Two upright hoops of 20 mm square steel tube shape the body of a delivery robot, with their inner faces 216 mm to each side of its middle, and a crosspiece must join them where the roof skin ends and the rear hatch begins. The skin's edge and the 428 mm long leaf of the hatch's hinge lie on it, 3 mm thick together, held by M3 screws at 60 and 180 mm to each side of the middle. The hatch and its friction stay can load it with 200 N, rain reaches the seam, and one is needed for each of 20 robots a year.

I use the hoops' own stock, 20 mm square mild steel tube with a 1.5 mm wall, sawn to 432 mm so that it just fills the gap and can be welded at both ends. Its flat face gives the hinge leaf a straight seat along its whole length.

If all 200 N came at the middle of a simply held tube, the moment would be 22 N·m and the stress 36 MPa. The welded ends lower that.

M3 threads would not last in a 1.5 mm wall, so there are four 5 mm holes for rivet nuts, at ±60 and ±180 mm, all in the wall that the hinge leaf lies on. They also let air out while the ends are welded shut. The tube is painted with the frame before the nuts go in.

The part in FreeCAD (millimetres):

```python
"""Seam tie. X runs across the robot from its middle; Z points out through the skin, to the rear and 16 degrees up."""

import FreeCAD as App
import Part
from FreeCAD import Vector

UP = Vector(0, 0, 1)
SKIN_HALF = 236
SEAM_SCREW_Y = (-180, -60, 60, 180)
HOOP_TUBE = (20, 1.5, 2)
HOOP = HOOP_TUBE[0]
TIE_HALF = SKIN_HALF - HOOP
RIVET_NUT = {3: (5, 9), 4: (6, 11), 5: (7, 12), 6: (9, 15)}  # by thread: the hole for the nut, which is set flush, and the nut's length
SEAM_TIE_HOLES = [(y, UP, RIVET_NUT[3][0]) for y in SEAM_SCREW_Y]


def rounded_bar(side, radius, start, end):
    """A square bar along X with its four long edges rounded."""
    bar = Part.makeBox(end - start, side, side, Vector(start, -side / 2, -side / 2))
    long_edges = [e for e in bar.Edges if e.BoundBox.XLength > (end - start) / 2]
    return bar.makeFillet(radius, long_edges)


stock = HOOP_TUBE
start = -TIE_HALF
end = TIE_HALF
holes = SEAM_TIE_HOLES

side, wall, radius = stock
member = rounded_bar(side, radius, start, end).cut(rounded_bar(side - 2 * wall, radius - wall, start, end))
for x, face, diameter in holes:
    at = Vector(x, 0, 0) + face * (side / 2)
    member = member.cut(Part.makeCylinder(diameter / 2, 2 * wall, at, face * -1))

result = member
Part.show(result)
```
